This bar carries a robot's gripping head in and out, and passes down between rack guides 56 mm apart. Measured from its rear end and from the rail's centre line, it is fixed to a rail block 59 x 32 mm, centred at 29 mm, with four M3 threads, 4 mm deep, on a 25 mm square and its reference side up. A drive nut's holder is held by M4 screws at 8 mm, 10 below and 3 above the line. The head hangs 19 mm below the line on M4 screws at 231 and 243 mm, and a small circuit board stands above on M3 screws at 234 and 245. The head weighs up to 20 N with a plate, its axis is at 297 mm, and it may be pushed up with 177 N if it lands on something. Cables need two tie points. Build rate: 150 a year.

Droop at the head decides the section. I stand a 38.1 x 9.53 mm bar of 6061-T6 on edge: 20 N at the head, 238 mm beyond the block, bends it by 0.03 mm. Laid flat it would bend sixteen times as much. On edge it is also slim enough for the guides.

The bar is milled, 251 mm long, because the rail block needs a true seat. This is a pocket 1.5 mm deep and 32.25 mm high. Its upper shoulder lies on the block's reference side and squares the bar; the lower one stands 0.25 mm clear, so the block cannot bind between them. The pocket runs out at the rear end, and its rounded front corners lie beyond the block.

A 177 N push gives about 31 MPa across the holes of the front block screws, the weakest section. The block's screw heads are sunk 3.5 mm. Head and board screws enter the lower and upper edges. The bar is anodised.

The model, in CadQuery:

```python
"""Reach slide. The seat's upper shoulder lies on the rail block's reference side and squares the slide; four screws clamp it.

x runs toward the head, with the bar's rear end at 16; y points away from the rail; z is up, with the rail's centre line at 68.
"""

import cadquery as cq

PLATE_T = 9.53
CLEAR = {2: 2.4, 2.5: 2.9, 3: 3.4, 4: 4.5, 5: 5.5, 6: 6.6, 8: 9}
CAP_HEAD = {2: 3.8, 2.5: 4.5, 3: 5.5, 4: 7, 5: 8.5, 6: 10, 8: 13}
BUMPER_H = 8
TIE_TAP = 7
INNER_SEAT = 313
BLOCK_H = 16
BLOCK_L = 59
BLOCK_W = 32
BLOCK_PITCH = 25
SLIDE_SINK = 3.5
REACH_MIN = 305
BEAM_Y = -PLATE_T / 2 - 13
RAIL_Z = 68
SLIDE_X, SLIDE_H, SLIDE_SEAT = BUMPER_H + INNER_SEAT - REACH_MIN, 38.1, 1.5
SEAT_ROOM = 0.25  # between the rail block and the lower shoulder of its seat
SLIDE_Y, SLIDE_Z = BEAM_Y + BLOCK_H - SLIDE_SEAT + PLATE_T / 2, RAIL_Z - SLIDE_H / 2
REACH_BLOCK_X = SLIDE_X + 29
NUT_BLOCK_SCREWS = [(z, SLIDE_X + 8) for z in (58, 71)]
HOUSING_L = 72
LAP = 26
HEAD_SCREWS = [(SLIDE_Y, INNER_SEAT + x) for x in (-66, -54)]
HEAD_BOARD_X = INNER_SEAT - 50
HEAD_BOARD_HOLES = [(HEAD_BOARD_X + x, SLIDE_Y) for x in (-13, -2)]

SLIDE_L = INNER_SEAT - HOUSING_L + LAP - SLIDE_X
BACK_Y, FRONT_Y = SLIDE_Y - PLATE_T / 2, SLIDE_Y + PLATE_T / 2

front = cq.Workplane("ZX", origin=(0, FRONT_Y, 0))
block_front = cq.Workplane("ZX", origin=(REACH_BLOCK_X, FRONT_Y, RAIL_Z))
top = cq.Workplane("XY", origin=(0, 0, SLIDE_Z + SLIDE_H))
underside = cq.Workplane("YX", origin=(0, 0, SLIDE_Z))

block_seat = (
    cq.Workplane("XY", origin=(REACH_BLOCK_X, BACK_Y, RAIL_Z - SEAT_ROOM / 2))
    .box(BLOCK_L + 12, SLIDE_SEAT, BLOCK_W + SEAT_ROOM, centered=(True, False, True))
    .edges("|Y")
    .fillet(5)
)

slide = (
    cq.Workplane("XY", origin=(SLIDE_X, BACK_Y, SLIDE_Z))
    .box(SLIDE_L, PLATE_T, SLIDE_H, centered=False)
    .cut(block_seat)
)

# rail block screws
slide = (
    slide.copyWorkplane(block_front)
    .rarray(BLOCK_PITCH, BLOCK_PITCH, 2, 2)
    .cboreHole(CLEAR[3], CAP_HEAD[3] + 1, SLIDE_SINK)
)

# nut block screws
slide = slide.copyWorkplane(front).pushPoints(NUT_BLOCK_SCREWS).hole(4)

# cable ties
slide = slide.copyWorkplane(front).pushPoints([(80, 90)]).hole(3, TIE_TAP)
slide = slide.copyWorkplane(top).pushPoints([(215, SLIDE_Y)]).hole(3, TIE_TAP)

# head screws, from below, and head board holes, from above
slide = slide.copyWorkplane(underside).pushPoints(HEAD_SCREWS).hole(4, 12)
slide = slide.copyWorkplane(top).pushPoints(HEAD_BOARD_HOLES).hole(3, 9)

result = slide
```
